Between two parallel steel plates, 270 mm apart face to face, goes an arm that holds a cart's side guard off its wall. Both ends are welded.

The plates are 80 mm wide and share one centreline, which is your datum. On the wall plate, M8 bolt heads sit at ±22 across and ±73 in height. On the outer plate, M6 threads come through at ±20 across and ±48 in height. The arm must leave all of these free.

A person standing on the guard puts 1 kN down at the outer end. The wall plate has a vent hole of 8.5 mm at its centre, for whatever space the arm encloses. The cart works indoors. Output is 48 arms a year.

This arm is a 270 mm cantilever. Taken to the guard's outer face, the moment at the wall end is about 0.28 kN m.

A rectangular hollow section of 80 × 30 × 3 mm, standing upright, suits it. Its section modulus is close to 11 cm³, so the stress is about 26 MPa in S235. The closed shape also resists twist when someone steps beside the arm.

The height is set by the screws. The M6 threads start 45 mm from the centreline and the arm ends at 40, which leaves 5 mm for the weld.

The piece is a plain square saw cut, 270 mm long, with no holes. The space inside breathes through the wall plate's vent while the second end is welded. It is painted with the two plates as one stay.

CAD program (CadQuery, mm):

```python
"""Stay arm."""

import cadquery as cq

WIDTH = 1600
SIDE_Y = WIDTH / 2
BAR_Y = 1090
BAR_T = 4
STAY_T = 8
ARM_H, ARM_W, TUBE_T = 80, 30, 3


def make_tube(w, h, t, length):
    outer = cq.Workplane("XY").box(w, h, length).edges("|Z").fillet(2 * t)
    bore = cq.Workplane("XY").box(w - 2 * t, h - 2 * t, length).edges("|Z").fillet(t)
    return outer.cut(bore)


ARM_L = BAR_Y - BAR_T - SIDE_Y - 2 * STAY_T

result = make_tube(ARM_W, ARM_H, TUBE_T, ARM_L)
```
